This is the fixed blade of a shear that cuts four soft copper ribbons, 1.0 x 0.2 mm, at once; a solar cell stringer uses it both for new ribbons and for parting finished strings, which takes 400 blades a year. Measured from the cutting edge at x = 0, z = 0, the ribbons arrive from the -x side at y = ±19.5 and ±58.5 mm, sometimes with drooping free ends, and the moving blade passes at x = 0.03 mm, extends 8 mm further in x and dips 2 mm below the edge. The fixed blade takes 144 N, is wiped clean of flux every shift, and stands on a sill at z = -16 mm in a window 206 mm wide with 6.5 mm corner radii, where two 8 mm pillars at x = 0, y = ±88 mm guide the moving blade.

With a gap of only 0.03 mm, the edge has to be hard, straight and fixed to the same pillars that guide its partner. The blade is milled from O1 tool steel and its pillar holes are reamed to 7.98 mm, so that they grip. Only the rib is hardened; the holes lie in the soft base and keep their size. Both faces of the edge and the relief behind it are then ground.

The edge stands over the middle of the 24 mm deep base, so the 144 N press straight down on the sill. The rib is 8 mm high, which leaves 6 mm under the moving blade at the end of its stroke. Behind a 2 mm land the top falls by 2 mm over 8 mm. A ribbon end that droops by less than that rides up the slope instead of catching. The rib is 162 mm long and ends 3 mm short of each pillar.

CAD program (OpenSCAD, mm):

```openscad
// Lower blade.

$fn = 96;

eps = 0.01;
N7 = -0.02;
PORTAL_WINDOW = [-16, 65];
TOOL_T = 24;
TOOL_WIDTH = 192;
TOOL_EDGE = 162;
PILLAR_Y = 88;
PILLAR_D = 8;
PILLAR_SEAT = PILLAR_D + N7;

// face: its working edge, as [x, z] from right to left.
module anvil(face) {
    bottom = PORTAL_WINDOW[0];
    shoulder = -8;
    left = face[len(face) - 1][0];
    right = face[0][0];

    difference() {
        union() {
            translate([-TOOL_T / 2, -TOOL_WIDTH / 2, bottom])
                cube([TOOL_T, TOOL_WIDTH, shoulder - bottom]);
            rotate([90, 0, 0])
                linear_extrude(TOOL_EDGE, center = true)
                    polygon(concat([[left, shoulder - eps], [right, shoulder - eps]], face));
        }
        for (s = [1, -1])
            translate([0, s * PILLAR_Y, bottom - eps])
                cylinder(d = PILLAR_SEAT, h = -bottom + 2 * eps);
    }
}

anvil([[0, 0], [-2, 0], [-10, -2]]);
```
